- Seals the joint between a valve base and its wiring cover, keeping dust and moisture out of a 24 V terminal room. The room holds no air pressure.
- Datum: centre of the joint face, x across, y up.
- Base: flat metal face, 45 x 30 mm. Its mouth is 40 x 25 mm, stepped in to 14.5 mm in x and 7 mm in y at the two screw corners.
- Cover: same mouth, with a recess round it 1.2 mm deep and open to the inside. The recess's outer edge measures 43.2 x 28.2 mm, stepped in to 16.1 and 8.6 mm at the screws. The cover's rim lands on the base.
- Two M3 screws at (-19.3, 11.8) and (19.3, -11.8) close the joint.
- A terminal board 36 mm wide stands centred in the cover's mouth.
- Fitters open the cover for wiring; the seal must stay with it.
- -5 to 60 °C; 50,000 a year.

The cover's rim lands on the base, so the recess depth sets the squeeze, however hard the screws are turned. Sheet 1.5 mm thick in a 1.2 mm recess is squeezed by 0.3 / 1.5 = 20%.

The ring is flat and of one thickness, so a steel-rule die cuts it from cured NBR sheet. A mould would add nothing to this shape. NBR stays elastic from -5 to 60 °C. The flat back can be glued into the recess, which keeps the ring with the opened cover.

The band is 1.5 mm wide along its straight sides and 43 x 28 mm outside, which leaves 0.1 mm to the recess wall. Squeezed rubber keeps its volume: 1.5 x 1.5 / 1.2 makes the band about 1.9 mm wide. The outer gap takes 0.1 mm of that growth and the open inner side the other 0.3 mm, well short of the terminal board, 2 mm away.

At two corners the ring steps in and passes inside the screws, 3.3 mm from their axes. The screw holes therefore lie outside the seal and need none of their own.

The model, in OpenSCAD:

```openscad
// Junction gasket. z = 0 is its glued back, on the recess floor, 1.2 mm from the joint face; z runs toward the base.

$fn = 96;

GASKET_T = 1.5;
BASE_W = 45;
BASE_H = 30;
JUNCTION_WALL = 2.5;
JUNCTION_SCREWS = [[-19.3, 11.8], [19.3, -11.8]];

// The corners round the screws; inset runs from a screw's axis to the notch's walls.
module corner_notches(screws, inset) {
    for (p = screws)
        translate([p.x + sign(p.x) * 5, p.y + sign(p.y) * 5])
            offset(r = 1.5)
                square(2 * inset + 10 - 2 * 1.5, center = true);
}

module junction_mouth(grow = 0) {
    r = 1 + grow / 2;
    offset(r = r) offset(delta = -r)
        difference() {
            square([BASE_W - 2 * (JUNCTION_WALL - grow), BASE_H - 2 * (JUNCTION_WALL - grow)], center = true);
            corner_notches(JUNCTION_SCREWS, 4.8 - grow);
        }
}

linear_extrude(height = GASKET_T)
    difference() {
        junction_mouth(1.5);
        junction_mouth();
    }
```
